This cap closes the front of a 12 mm air cylinder and carries the bush that guides its rod. Distances are from the seat's shoulder in the housing, outward positive.

- Seat bore 15 mm. The shoulder is open inside 13 mm diameter. A circlip sits at +3.4 mm.
- The 5.97 mm rod runs in a wrapped bush, 6 × 8 × 4 mm, pressed in from outside. The bush takes up to 60 N sideways.
- A return spring, 9.2 mm inside and 11.2 mm outside, pushes on the inner face at 0 with up to 28 N and must be kept central.
- The piston's boss, 8.5 mm across with a 6.6 mm mouth, must stop at −2 mm. It can arrive with 90 N.
- 800 a year.

Everything here is round and has to share one axis, so the cap is turned from 6061-T6 with its outside and the bush's seat cut in one chucking. The rim is 14.94 mm across for a close slip fit, and 3.3 mm thick, which leaves 0.1 mm under the circlip.

A nose 9 mm across and 2 mm long does two jobs. It centres the spring, and its end stops the piston. The two faces share about 21 mm², so 90 N is only some 4 MPa.

The bush is longer than the rim is thick, so its seat runs 0.8 mm into the nose and leaves a 0.5 mm wall there. That is thin, but short. Behind the bush a 1.2 mm lip with a 6.4 mm hole stops it from being pressed through and clears the rod.

The model, in build123d:

```python
"""Cylinder cap."""

import math
from build123d import *

DRILL_POINT = 140
EDGE, FINE_EDGE = 0.5, 0.3  # chamfers of outlines, slots and bores, and of small pieces and holes
CYL_SEAT_D = 15
GLAND_D, GLAND_L, GLAND_LIP, GLAND_HOLE = CYL_SEAT_D - 0.06, 3.3, 1.2, 6.4
GLAND_NOSE_D, GLAND_NOSE = 9, 2  # centres the spring and ends the stroke
BUSH_OD = 8


def rounded(points):
    """A flat outline through (x, y) or (x, y, corner radius)."""
    with BuildSketch() as flat:
        Polygon(*[p[:2] for p in points], align=None)
        for x, y, radius in (p for p in points if len(p) == 3 and p[2]):
            fillet(flat.vertices().sort_by_distance((x, y, 0))[0], radius)
    face = flat.sketch.face()
    return face if face.normal_at().Z > 0 else -face


def section(points):
    """The half section (radius, z) of a round piece."""
    return Plane.XZ * rounded(points)


def drill(at, along, d, depth, point=False, lead=0, lead_angle=45):
    """Cuts a hole into the piece in hand, with the drill's point and a lead-in if asked."""
    tip = d / 2 / math.tan(math.radians(DRILL_POINT / 2)) if point else 0
    mouth = [(d / 2 + lead, 0), (d / 2, lead / math.tan(math.radians(lead_angle)))] if lead else [(d / 2, 0)]
    plane = Plane(at, z_dir=along)
    revolve(plane * section([(0, 0), *mouth, (d / 2, depth), (0, depth + tip)]), Axis(at, along), mode=Mode.SUBTRACT)


def gland_section():
    r = GLAND_D / 2
    return [(GLAND_NOSE_D / 2 - FINE_EDGE, -GLAND_NOSE), (GLAND_NOSE_D / 2, FINE_EDGE - GLAND_NOSE), (GLAND_NOSE_D / 2, 0), (r - EDGE, 0), (r, EDGE), (r, GLAND_L)]


with BuildPart() as cap:
    revolve(section([(GLAND_HOLE / 2, -GLAND_NOSE), *gland_section(), (GLAND_HOLE / 2, GLAND_L)]), Axis.Z)
    drill((0, 0, GLAND_L), (0, 0, -1), BUSH_OD, GLAND_L + GLAND_NOSE - GLAND_LIP, lead=EDGE)

result = cap.part
```
